Two of these tie a wheel fork together, one in front of the wheel and one behind, so 400 a year.

The fork's side plates stand 270 mm apart. Each has a hole for an M12 screw, 20 mm below the underside of the top plate and 170 mm from the axle, measured along the vehicle. The top plate lies on the bar and has M12 screws 45 mm either side of the bar's middle.

On the rear bar's outer face hangs a small signal box. Its two M4 screws sit 11 and 113 mm from the middle, toward the motor, level with the M12 end screws. Front and rear bars should be interchangeable.

The wheel's radius is 250 mm and its axle lies 270 mm below the top plate. Steering puts up to 6,000 N m about the vertical through the fork, and the bars keep it square.

A plain bar does this, if its ends are square and its length is right. I take 40 mm bright square bar in S355, saw it, and mill both ends to 270 mm in one set-up so that they are parallel.

Forty puts the end threads on the bar's centre line, 20 mm under the top plate. It also gives depth for the top screws: 27 mm of M12 thread plus the tap drill's run-out come to 32, so the hole stays blind. The lower corner nearest the wheel still clears the tread by about 25 mm.

The end threads are 22 mm deep. The outer M4 hole points at the end of one of them, so it is only 8 mm deep and leaves about 4 mm between the two. Both bars get the M4 threads, which makes them the same piece.

The model, in CadQuery:

```python
"""Cross member."""

import cadquery as cq

PITCH = {3: 0.5, 4: 0.7, 5: 0.8, 6: 1, 8: 1.25, 10: 1.5, 12: 1.75, 16: 2}  # ISO 261 coarse

FORK_IN = 135
BAR, BAR_SCREW_X = 40, 45
BOX_X = 62
BOX_SCREW_X = 51


def core_d(size, pitch):
    """The tap drill."""
    return round(size - pitch + 0.01, 1)


def tapped(body, plane, size, at, depth):
    pitch = PITCH[size]
    return (
        body.copyWorkplane(cq.Workplane(plane))
        .pushPoints(at)
        .cboreHole(core_d(size, pitch), size, depth, depth + 3 * pitch)
    )


BAR_TOP = cq.Plane(origin=(0, 0, BAR / 2), xDir=(1, 0, 0), normal=(0, 0, 1))
BAR_BOX_SIDE = cq.Plane(origin=(BOX_X, BAR / 2, 0), xDir=(1, 0, 0), normal=(0, 1, 0))

bar = cq.Workplane("XY").box(2 * FORK_IN, BAR, BAR)
bar = tapped(bar, BAR_TOP, 12, [(side * BAR_SCREW_X, 0) for side in (-1, 1)], 27)
bar = tapped(bar, BAR_BOX_SIDE, 4, [(side * BOX_SCREW_X, 0) for side in (-1, 1)], 8)
for side in (-1, 1):
    bar_end = cq.Plane(origin=(side * FORK_IN, 0, 0), xDir=(0, 1, 0), normal=(side, 0, 0))
    bar = tapped(bar, bar_end, 12, [(0, 0)], 22)

result = bar
```
